Between the motor pinion and the brush shaft of a pool cleaner runs a free gear that passes the torque on. The pinion has 24 teeth and lies 48 mm from this gear's axis; the brush shaft's gear has 18 teeth and lies 43.5 mm away. Both are module 1.5, 20°. The gear turns on a fixed plastic bush, 26.4 in diameter and tapering 0.6° a side, between the bush's flange and a wheel hub 8.6 mm further out that turns at another speed. A collar on the brush shaft's gear, 30.6 in diameter, overhangs this gear's teeth 8.3 mm out from the same flange. The pinion gives 1 N m at 100 rpm, and 2 N m at the driver's limit. Water, sand and chlorine reach everything. Make 40,000 a year.

Both centre distances give the same answer: 48 × 2 / 1.5 − 24 = 40 teeth, and 43.5 × 2 / 1.5 − 18 = 40. The pinion's 1 N m at 18 mm radius puts 56 N on a tooth, or 111 N at the limit, which moulded acetal bears. It also runs on the wet bush without grease.

The teeth are 6.9 wide and thinned by 0.15 mm, so that a pair of such gears has 0.3 mm of backlash for grit. The hub is 7.7 long, which leaves 0.9 mm of end play between flange and wheel. The shorter teeth then reach 7.8 mm from the flange, 0.5 mm short of the collar. None of that is spare: the wheel can shift 0.2 mm out and the brush shaft 0.3 mm in, and the teeth then just meet the collar, though spur gears have no thrust to press them together.

Recesses on both faces leave a 2.5 mm web, a 2.6 mm rim under the teeth and a 2.4 mm hub wall. These near-equal walls shrink evenly and keep the gear round. The bore has 0.3 mm of play, a slight taper and a lead-in at its mouth.

The part in build123d (millimetres):

```python
"""Intermediate gear. Runs free on the front wheel's bush; z = 0 on the face toward the bush's flange, and z points out to the wheel"""

from math import acos, cos, degrees, pi, radians, sin, tan
from build123d import *

CUT = Mode.SUBTRACT
SIDES = (-1, 1)
FINE_DRAFT = 0.6
MODULE = 1.5
BACKLASH = 0.3
FACE = 8
Z_MIDDLE = 40
BUSH_D = 26.4
RUN_PLAY = 0.3


def outline(points):
    """A flat face through (u, v) corners; a third number rounds that corner."""
    spots, edges = [], []
    for k, (u, v, *r) in enumerate(points):
        here = Vector(u, v)
        if not r or not r[0]:
            spots.append([here])
            continue
        a, b = ((Vector(*points[j % len(points)][:2]) - here).normalized() for j in (k - 1, k + 1))
        half = acos(a.dot(b)) / 2
        spots.append([here + a * (r[0] / tan(half)), here + (a + b).normalized() * (r[0] / sin(half) - r[0]), here + b * (r[0] / tan(half))])
    for spot, following in zip(spots, spots[1:] + spots[:1]):
        if len(spot) == 3:
            edges.append(Edge.make_three_point_arc(*spot))
        edges.append(Edge.make_line(spot[-1], following[0]))
    face = Face(Wire(edges))
    return face if face.normal_at().Z > 0 else -face


def turned(*points):
    """An outline in (r, z), revolved about z."""
    return Solid.revolve(Plane.XZ * outline(points), 360, Axis.Z)


def peg(d, z0, z1, draft=FINE_DRAFT):
    """A round post or hole, d across at z0, that narrows toward z1 by the draft."""
    return turned((0, z0), (d / 2, z0), (d / 2 - abs(z1 - z0) * tan(radians(draft)), z1), (0, z1))


def polar(r, angle):
    return r * cos(radians(angle)), r * sin(radians(angle))


def gear_face(teeth, addendum=1.0, dedendum=1.25, thinning=BACKLASH / 2):
    """Involute teeth of 20 degrees, one of them centred on x."""
    pitch = MODULE * teeth / 2
    base, tip, root = pitch * cos(radians(20)), pitch + addendum * MODULE, pitch - dedendum * MODULE

    def half_angle(r):
        press = acos(min(base / r, 1))
        return degrees((pi * MODULE / 2 - thinning) / (2 * pitch) + tan(radians(20)) - radians(20) - tan(press) + press)
    start, edges = max(base, root), []
    flank = [start, start + 0.4 * (tip - start), tip]
    for k in range(teeth):
        at = 360 * k / teeth
        up, down = ([polar(r, at + way * half_angle(r)) for r in flank] for way in SIDES)
        foot, next_foot = polar(root, at + half_angle(start)), polar(root, at + 360 / teeth - half_angle(start))
        if root < base:
            edges.append(Edge.make_line(polar(root, at - half_angle(start)), up[0]))
        edges += [Edge.make_three_point_arc(*up), Edge.make_line(up[2], down[2]), Edge.make_three_point_arc(*down[::-1])]
        if root < base:
            edges.append(Edge.make_line(down[0], foot))
        edges.append(Edge.make_line(foot, next_foot))
    return Face(Wire(edges))


MIDDLE_FACE = FACE - 1.1

bore, rim = BUSH_D / 2 + RUN_PLAY / 2, MODULE * (Z_MIDDLE / 2 - 1.25) - 2.6
with BuildPart() as gear:
    extrude(gear_face(Z_MIDDLE), amount=MIDDLE_FACE)
    add(peg(2 * bore + 4.8, MIDDLE_FACE, FACE - 0.3))
    for z0, z1 in ((0, 2.4), (MIDDLE_FACE, 4.9)):
        add(turned((bore + 2.4, z0), (rim, z0), (rim - 0.2, z1), (bore + 2.6, z1)), mode=CUT)
    add(turned((0, 0), (bore + 0.5, 0), (bore, 0.5), (bore - 0.08, FACE), (0, FACE)), mode=CUT)

result = gear.part
```
